The seal under a motor's power-lead cap is yours. x runs rearward from the cap's front end and y across, in mm. The cap covers x = 0 to 19.5 and y = ±14.5.

It bolts to a flat face through M2.5 screws at x = 15, y = ±10. Solid feet at those screws, filling both rear corners from x = 14.2 and |y| = 9.2 outward, hold the cap 0.8 off the face. The 2.9 screw holes cut away the feet's inner corners, so the screws stand bare toward the seal. A joint between two metal parts crosses the face at x = 2, and the seal has to work behind it. The cap's front wall ends at x = 4.5 and its rear wall starts at 17.5. Its wall on the -y side is 2 thick. Under its front edge a lip, x = 0 to 1.3, hangs 0.6 down.

Inside lie a hole for a plug, x = 6.5 to 12.1 and |y| up to 5.7, and an earth lug 5.5 across, centred at x = 7.8, y = -8.7. The lead leaves toward +y, through an arch in the cap's wall, which runs from y = 10.4 outward. The arch is open toward the face. A rubber ring round the lead fills it from y = 11.5 and rests on the seal, from x = 2.4 to 13 at its widest.

Oil and water jets outside. 5,000 yearly.

The gap is fixed at 0.8 mm by the cap's feet, so a 1 mm sheet is squeezed by 20% however hard the screws are turned. I use soft nitrile, which stands oil, and cut it with a steel-rule die.

The screws stand at the feet, so the seal can pass inside them and needs no holes. Its outline steps in round both rear corners and keeps 0.8 mm clear of the feet and 0.35 mm clear of the screws. The 2.2 mm web there spreads by about 0.3 mm a side, and its cut edge may wander by as much. So it can touch the screws, which does no harm, but those 0.6 mm keep it off the feet.

The front edge starts at x = 1.7 and the window at 4.5, so 2.5 mm of rubber lies behind the joint in the face. The web is 2 mm on the lug's side, as wide as the cap's wall above it. The window reaches y = -12.5 there and clears the lug by 1.05 mm. A 3 mm web would clear it by only 0.05 mm. That is too little: a die-cut rubber edge wanders by a few tenths, and rubber caught under the lug would spoil the earth contact. The window's front edge, at x = 4.5, clears the lug by 0.55 mm, which is still more than the cut edge wanders. The rubber spreads only when the cap goes on, and by then the lug is screwed down. On the lead's side the rubber runs in to y = 10.4, under the whole lead wall and the lead's ring.

Behind the plug the window narrows to a bay between the screws. The web is thinnest at the rear and on the lug's side, 2 mm. Inner corners are rounded so that they don't tear.

The model, in build123d:

```python
"""Power gasket."""

from build123d import *

CAP_W = 29
CAP_EDGE_R = 0.8
CAP_WALL = 2
CAP_BOSS_D = 7.6
CAP_BOSS_R = 3
GASKET_T = 1
GASKET_WEB = 2  # keeps the window's -y edge 1.05 clear of the earth lug
GASKET_HOLE = 5
GASKET_CORNER_R = 1.5
HEEL_CLEAR = 1.6
GASKET_FROM = 1.7
POWER_CAP = dict(z=75.5, length=19.5, end_r=1.5, screw_z=90.5, screw_x=10, seat=6.5, cable_z=83.2, front_wall=4.5)
CABLE_WALL_X = 10.4


def cap_screws(cap, start=0):
    return [(cap["screw_z"] - start, side * cap["screw_x"]) for side in (1, -1)]


def both_sides(half):
    """An outline from its corners on one side of the x axis, as (x, y, corner radius)."""
    return half + [(x, -y, r) for x, y, r in half[::-1]]


def rounded(corners):
    with BuildSketch() as sketch:
        Polygon(*[corner[:2] for corner in corners], align=None)
        for x, y, r in corners:
            fillet(sketch.vertices().sort_by_distance((x, y))[0], r)
    return sketch.sketch


def power_gasket_outlines():
    """Its edge, cut back round the cap's heels, and its window, with a bay between the screw bosses."""
    length, (x, y) = POWER_CAP["length"], cap_screws(POWER_CAP, POWER_CAP["z"])[0]
    edge = both_sides([(GASKET_FROM, -CAP_W / 2, CAP_EDGE_R), (x - HEEL_CLEAR, -CAP_W / 2, CAP_EDGE_R), (x - HEEL_CLEAR, HEEL_CLEAR - y, GASKET_CORNER_R),
                       (length, HEEL_CLEAR - y, CAP_EDGE_R)])
    front, boss, bay, rear, side = POWER_CAP["front_wall"], x - CAP_BOSS_D / 2, y - CAP_BOSS_D / 2, length - CAP_WALL, GASKET_WEB - CAP_W / 2
    window = [(front, side, GASKET_CORNER_R), (boss, side, GASKET_CORNER_R), (boss, -bay, CAP_BOSS_R), (rear, -bay, GASKET_CORNER_R),
              (rear, bay, GASKET_CORNER_R), (boss, bay, GASKET_CORNER_R), (boss, CABLE_WALL_X, GASKET_CORNER_R), (front, CABLE_WALL_X, GASKET_CORNER_R)]
    return edge, window


def gasket(edge, window, holes=()):
    with BuildPart() as part:
        with BuildSketch():
            add(rounded(edge))
            add(rounded(window), mode=Mode.SUBTRACT)
            for place in holes:
                with Locations(place):
                    Circle(GASKET_HOLE / 2, mode=Mode.SUBTRACT)
        extrude(amount=GASKET_T)
    return part.part


result = gasket(*power_gasket_outlines())
```
